- Holds 10 litres of pesticide mix under a spraying drone. Datum: the machine's centre line, 217 mm above the ground; x right, y forward, z up.
- Four clamps carry it by M4 screws at (±132, ±65, -18), on seats that slope 21 degrees.
- On top, a battery plate: M4 screws at (±40, -110) and (±40, 96), z = 65. The battery above is 140 mm wide and weighs 4.15 kg.
- Below, a pump bracket: M4 screws at (±39, -70) and (±39, -22), z = -60. The pump set weighs 0.43 kg.
- A filler neck with a 98 mm spigot is welded in at y = 195, z = 65; an outlet with a 16 mm spigot at y = 45, z = -60.
- Room: 340 mm between the legs at z = 0; they lean inward by 21 degrees toward the top.
- A hard landing doubles every weight. Half-full flights must not slosh badly.
- No leak at any screw. 1,000 a year.

A closed vessel with a stepped shape, 1,000 times a year, suits rotational moulding: the tool is simple, and there is no seam to leak. HDPE stands up to pesticides and can be welded to neck and outlet. The wall is 3 mm with generous roundings, since powder won't fill sharp corners. So the rims of the two pockets have a radius of 3 mm outside, which keeps the wall even round the bend. Flanks, tail and keel have no dents or notches: these would serve no need, and their rims would be sharp corners again.

The body is 314 mm wide and 457 mm long. Shoulders rise to z = 97 beside the battery, but add nothing to the load: the roof's inside is at z = 62, and above it they trap about 0.26 litres of air as the tank fills. The room below holds the ten litres without them.

Screws need metal threads, but a hole through the wall would weep. Pins in the mould form 24 blind pockets, 6 mm wide and 11 mm deep, for melted-in inserts. Twelve serve plate, bracket and clamps; eight more are in the tail and four on the shoulders.

Two deep pockets, moulded in from the top, are baffles inside. Half a load sets their depth: five litres stand up to about z = 11. Pockets with floors at z = 4, 96 mm across the tank, would dip only 10 mm into 68 mm of liquid, and span a third of its width. So the floors are at z = -26, and 132 mm across. Such pockets take 0.33 litres more, and the nose stands 20 mm farther forward to win that back. This also shifts the centre of a full load about 10 mm forward, which the rotors must balance. At half load the pockets dip 40 mm and close nearly two fifths of the wet cross-section to surges fore and aft, but hardly hinder those from side to side. A mock-up with five litres must be shaken both ways before the mould is made. The openings for neck and outlet are cut afterwards.

The model, in CadQuery:

```python
"""Tank."""

import math
import cadquery as cq

LEG_LEAN = 21
LEG_Y = 65
SKID_X = 257
FOAM_D = 38
SKID_Z = FOAM_D / 2
CLAMP_REACH = 52
TANK_Z, TANK_WALL, TANK_ROUND = 217, 3, 12
TANK_TOP, TANK_BOTTOM, KEEL_Z, SHOULDER_Z = 65, -45, -60, 97
TANK_HALF, TANK_TAIL, TANK_NOSE, TANK_TAIL_LEAN, TANK_TAIL_UNDER = 145, -155, 278, 4, 20  # inside the rounding
NECK_Y = 195
NECK_SPIGOT = 98
SHOULDER_NUTS = [(x, y) for x in (-103, 103) for y in (-80, 72)]
BAFFLES = (-50, 40)
OUTLET_Y, OUTLET_D = 45, 16
WELL_NUT_D = 6
WELL_NUT_POCKET = 11
TAIL_NUTS = [(x, lean, z) for lean, rows in ((TANK_TAIL_LEAN, (8, 46)), (-TANK_TAIL_UNDER, (-8, -27))) for x in (-38, 38) for z in rows]
PLATE_SCREWS = [(x, y) for x in (-40, 40) for y in (-110, 96)]
BRACKET_SCREWS = [(x, y) for x in (-39, 39) for y in (-70, -22)]
TANK_SEAT = (TANK_Z - SKID_Z) * math.cos(math.radians(LEG_LEAN)) + (SKID_X - TANK_HALF) * math.sin(math.radians(LEG_LEAN)) - TANK_ROUND


def slope(angle):
    return math.tan(math.radians(angle))


def oblong(x0, x1, y0, y1):
    return [(x0, y0), (x1, y0), (x1, y1), (x0, y1)]


def mirrored(half):
    """A whole outline from its right half, which runs from the tail to the nose."""
    return [*half, *[(-x, y) for x, y in reversed(half)]]


def pos(x, y, z):
    return cq.Location(cq.Vector(x, y, z))


def turn(axis, angle):
    return cq.Location(cq.Vector(0, 0, 0), cq.Vector(*axis), angle)


X, Y, Z = (1, 0, 0), (0, 1, 0), (0, 0, 1)
LEG_CORNERS = [(side, end) for side in (1, -1) for end in (-1, 1)]


def on_leg(side, end, station):
    """The place on a leg so far above its skid: z up the leg, x outward."""
    return turn(Z, 90 - 90 * side) * pos(SKID_X, end * LEG_Y, SKID_Z) * turn(Y, -LEG_LEAN) * pos(0, 0, station)


def cushion(plan, z, leans, heights, radius):
    """A convex block with every edge rounded. Its core has the plan at z; each side leans in by (above, below) degrees up to the two heights."""
    core = cq.Workplane(origin=(0, 0, min(heights))).rect(600, 600).extrude(max(heights) - min(heights))
    for a, b, (above, below) in zip(plan, [*plan[1:], plan[0]], leans):
        along = cq.Vector(b[0] - a[0], b[1] - a[1], 0).normalized()
        out = cq.Vector(along.y, -along.x, 0)
        for lean in (above, -below):
            if lean:
                side = cq.Plane(cq.Vector(a[0], a[1], z), along, out + cq.Vector(0, 0, slope(lean)))
                core = core.cut(cq.Workplane(side).rect(2000, 2000).extrude(1000))
    # The shell is hollow around the core; its outer skin bounds the rounded block
    skins = core.solids().shell(radius).shells().vals()
    return cq.Workplane(obj=cq.Solid.makeSolid(max(skins, key=lambda skin: skin.Area())))


def tank_form(wall):
    """The tank's skin, or with a wall the room for its ten litres."""
    hull = mirrored([(68, TANK_TAIL), (TANK_HALF, -100), (TANK_HALF, 140), (54, TANK_NOSE)])
    flank = [(14, 38), (LEG_LEAN, 90 - LEG_LEAN), (14, 50)]
    r, low = TANK_ROUND - wall, 8 - wall
    form = cushion(hull, 0, [*flank, (5, 62), *flank[::-1], (TANK_TAIL_LEAN, TANK_TAIL_UNDER)], (TANK_BOTTOM + TANK_ROUND, TANK_TOP - TANK_ROUND), r)
    form = form.union(cushion(oblong(-66, 66, -143, 92), -24, [(0, 14), (0, 36), (0, 40), (0, 36)], (KEEL_Z + 8, -24), low))
    # Four shoulders beside the battery
    for plan, leans in (([(81, -134), (132, -98), (132, -40), (81, -40)], (15, 22, 26, 14)), ([(81, 34), (132, 34), (132, 104), (81, 124)], (26, 22, 26, 14))):
        shoulder = cushion(plan, 40, [(lean, 0) for lean in leans], (40, SHOULDER_Z - 8), low)
        form = form.union(shoulder).union(shoulder.mirror("YZ"))
    # Two deep pockets that are baffles inside, and reach well into half a load
    for y in BAFFLES:
        form = form.cut(cushion(oblong(-60, 60, y - 1, y + 1), -20, [(-3, 0)] * 4, (-20, 80), 6 + wall))
    if not wall:  # powder won't fill a sharp rim
        form = (
            form.edges()
            .filter(lambda e: abs(e.Center().z - TANK_TOP) < 0.01 and abs(e.Center().x) < 72 and min(abs(e.Center().y - y) for y in BAFFLES) < 13)
            .fillet(TANK_WALL)
        )
    return form


TANK_NUTS = [
    *[pos(x, y, TANK_TOP) for x, y in PLATE_SCREWS],
    *[pos(x, y, KEEL_Z) * turn(X, 180) for x, y in BRACKET_SCREWS],
    *[pos(0, 0, -TANK_Z) * on_leg(*corner, TANK_SEAT) * pos(-CLAMP_REACH, 0, 0) * turn(X, 180) for corner in LEG_CORNERS],
    *[pos(0, TANK_TAIL, 0) * turn(X, 90 - lean) * pos(x, z, TANK_ROUND) for x, lean, z in TAIL_NUTS],
    *[pos(x, y, SHOULDER_Z) for x, y in SHOULDER_NUTS],
]


def at_nuts(body):
    """A copy of the body at each insert."""
    return cq.Workplane().newObject([body.solids().val().moved(place) for place in TANK_NUTS])


def tank_moulding():
    """Pins in the mould form a blind pocket for each insert, so that the wall stays unbroken."""
    r, under = WELL_NUT_D / 2 + TANK_WALL, -WELL_NUT_POCKET - TANK_WALL
    boss = cq.Workplane(origin=(0, 0, under)).circle(r).extrude(-1 - under).edges("<Z").fillet(TANK_WALL)
    pin = cq.Workplane(origin=(0, 0, -WELL_NUT_POCKET)).circle(WELL_NUT_D / 2).extrude(WELL_NUT_POCKET + 1)
    return tank_form(0).cut(tank_form(TANK_WALL)).union(at_nuts(boss)).cut(at_nuts(pin))


outlet = cq.Workplane(origin=(0, OUTLET_Y, KEEL_Z - 1)).circle(OUTLET_D / 2).extrude(TANK_WALL + 2)
neck = cq.Workplane(origin=(0, NECK_Y, TANK_TOP - TANK_WALL - 1)).circle((NECK_SPIGOT + 0.1) / 2).extrude(TANK_WALL + 2)

result = tank_moulding().cut(outlet).cut(neck)
```
